A stair-climbing hand truck runs on two rubber tracks. At the end that meets the steps, each track turns over a roller, and its upper run needs a cover against fingers and dropped straps.

Positions from that roller's axis:
- The track's outside wraps the axis at 51 mm radius.
- A second roller, 60 mm in diameter, lies 197 mm ahead and 50 mm below. The track passes under it.
- The flat guard of the next stretch ends 238 mm ahead, its top face 52 mm below. The cover must run down to it.
- Side cheeks of 1.5 mm sheet close both flanks, outer faces 73 mm apart. They carry the cover.
- From 40 mm behind the axis the track must stay bare, to grip the steps.

It sees hands, knocks, rain and grit. 600 a year.

The cover only has to follow the track and shed knocks, so one strip of 1.5 mm DC01 is enough. It is laser cut 73 mm wide, flush with the cheeks' outer faces, so they can be welded under its edges. Powder coat goes on after welding, against rain.

The rear end is rolled about the roller's axis, 71.5 mm inside, which leaves 20.5 mm over the track. It stops 22 mm behind the axis, so the gripping side stays open.

A straight of 208 mm then slopes down at 24° and clears the second roller by 7 mm. A 52° bend of 20 mm inside radius and a 19 mm lip bring the front end down to the flat guard, about 1.5 mm short of it.

Hands reach these edges, and the piece is too long and limp to tumble, so they are broken by 0.3 mm on a brush.

The part in CadQuery (millimetres):

```python
"""Hood top. y runs to the rear and z up, from the machine's origin: the axis of the roller under the rear end (IDLER) lies at y = 224, z = 189. x = 0 is the middle of the track."""

from math import cos, radians, sin
import cadquery as cq

IDLER = (224, 189)
BEAM_W = 70
SHEET = 1.5
GUARD_W = BEAM_W + 2 * SHEET
HOOD_SLOPE = 24
HOOD_R = 73
HOOD_FROM = 72
HOOD_RUNS = [2, (90 + HOOD_SLOPE - HOOD_FROM - 2, HOOD_R - SHEET), 208, (52, 20), 19]
EDGE_BREAK = 0.3  # cut edges of pieces that are too long or limp for the tumbler are brushed to this


def polar(centre, r, angle):
    return centre[0] + r * cos(radians(angle)), centre[1] + r * sin(radians(angle))


rear, (rear_bend, rear_r), slope, (nose_bend, nose_r), front = HOOD_RUNS

# directions from the bends' centres to where the bends begin and end
a0 = HOOD_FROM + 2
a1 = a0 + rear_bend
a2 = a1 + nose_bend
nose = polar(polar(IDLER, rear_r - nose_r, a1), slope, a1 + 90)

# The section of the bent strip: forward along the outer face, back along the inner one
hood = (
    cq.Workplane("YZ")
    .moveTo(*polar(polar(IDLER, HOOD_R, a0), -rear, a0 + 90))
    .lineTo(*polar(IDLER, HOOD_R, a0))
    .threePointArc(polar(IDLER, HOOD_R, (a0 + a1) / 2), polar(IDLER, HOOD_R, a1))
    .lineTo(*polar(nose, nose_r + SHEET, a1))
    .threePointArc(polar(nose, nose_r + SHEET, (a1 + a2) / 2), polar(nose, nose_r + SHEET, a2))
    .polarLine(front, a2 + 90)
    .polarLine(SHEET, a2 + 180)
    .lineTo(*polar(nose, nose_r, a2))
    .threePointArc(polar(nose, nose_r, (a1 + a2) / 2), polar(nose, nose_r, a1))
    .lineTo(*polar(IDLER, rear_r, a1))
    .threePointArc(polar(IDLER, rear_r, (a0 + a1) / 2), polar(IDLER, rear_r, a0))
    .polarLine(rear, a0 - 90)
    .close()
    .extrude(GUARD_W / 2, both=True)
)

# The outline's square edges, but for those across the thickness
result = (
    hood.faces("<X or >X or >Y or <Z")
    .edges()
    .filter(lambda e: abs(e.Length() - SHEET) > 0.001)
    .chamfer(EDGE_BREAK)
)
```
